This part closes the motor space of a robot's wrist joint and carries what lies behind it. Heights count from a ledge in the housing's 86.02 mm bore, with six M3 threads on a 79 mm circle. On the motor side, the stator's three M3 posts (65 mm circle) end level with the ledge; its windings end 2 mm below, outside 43 mm diameter, and the rotor 6 mm below. A 6804 bearing (20 x 32 x 7) on the motor shaft starts 5 mm below, must be free to slide, and is pressed by a 64 N wave spring that needs 1.2 mm. On the other side sit a 1 N m brake (four M3, 49 mm circle) and three M3 board pillars (68 mm circle). The motor's leads come up 32.5 mm from the axis in a 12 mm bush. Seen from the brake's side and counted anticlockwise from the housing's side branch, the evenly spaced patterns start at 30° (housing threads), 45° (posts and brake) and 60° (pillars), and the leads lie at 120°. Needed: 600 a year.

A bearing seat concentric with the housing bore calls for a turned part; 6061 is light and takes the small threads. The disc is 85.96 mm in diameter and 5 mm thick, so the seven M3 holes for brake and pillars have ten turns each. 

The bearing starts below the disc, so a 39 mm hub reaches 5 mm down inside the windings and stops 1 mm above the rotor. Its seat is 32.02 mm, which lets the bearing float, and 8.2 mm deep: 7 for the bearing and 1.2 for the spring. A 1.8 mm lip with a 27 mm bore backs the spring and clears the shaft.

Three holes take screws into the stator's posts. The stator thus hangs on this flange, and both lift out together once everything behind the flange and the six housing screws are off. A 12 mm hole holds the leads' bush.

CAD program (CadQuery, mm):

```python
"""Wrist rear flange. Z counts from the joint's output face and rises toward the brake; the housing's ledge is at z = 79."""

import cadquery as cq

SLIP = 0.04
H7 = 0.02  # the middle of a housing bore's tolerance
LEAD = 0.5  # lead-in chamfers
SPRING_GAP = 1.2
PILLAR_ANGLE = 60
MOTOR_LEAD_ANGLE = 120
POST_ANGLE = 45

bearing_d, bearing_w = 32, 7
motor_d = 72
post_circle = 65
rear_d, rear_t = 86, 5  # rear bore, flange thickness
brake_circle = 49
pillar_circle = 68
lead_r = 32.5  # where the motor's leads come up
lead_hole = 12
thread = 3
clearance = 3.4

rear_bearing = 74
rear_from = 79
rear_to = rear_from + rear_t

outside, hub, seat, floor = rear_d - SLIP, bearing_d + 7, bearing_d + H7, rear_bearing + bearing_w + SPRING_GAP
ledge = bearing_d - 5

flange = (
    cq.Workplane("XZ")
    .polyline([
        (seat / 2, rear_bearing), (hub / 2, rear_bearing), (hub / 2, rear_from), (outside / 2, rear_from),
        (outside / 2, rear_to), (ledge / 2, rear_to), (ledge / 2, floor), (seat / 2, floor),
    ])
    .close()
    .revolve(360, (0, 0), (0, 1))
)
flange = flange.edges(cq.selectors.RadiusNthSelector(-1)).edges("<Z").chamfer(LEAD)
flange = flange.faces("<Z").edges().chamfer(LEAD)
flange = flange.faces(">Z").edges().chamfer(0.3)

flange = (
    flange.copyWorkplane(cq.Workplane("XY", origin=(0, 0, rear_to)))
    # housing
    .polarArray((motor_d + rear_d) / 4, 30, 360, 6).hole(clearance)
    # brake and board
    .polarArray(brake_circle / 2, 45, 360, 4).hole(thread)
    .polarArray(pillar_circle / 2, PILLAR_ANGLE, 360, 3).hole(thread)
    # motor leads
    .polarArray(lead_r, MOTOR_LEAD_ANGLE, 360, 1).hole(lead_hole)
    # stator
    .polarArray(post_circle / 2, POST_ANGLE, 360, 3).hole(clearance)
)

result = flange
```
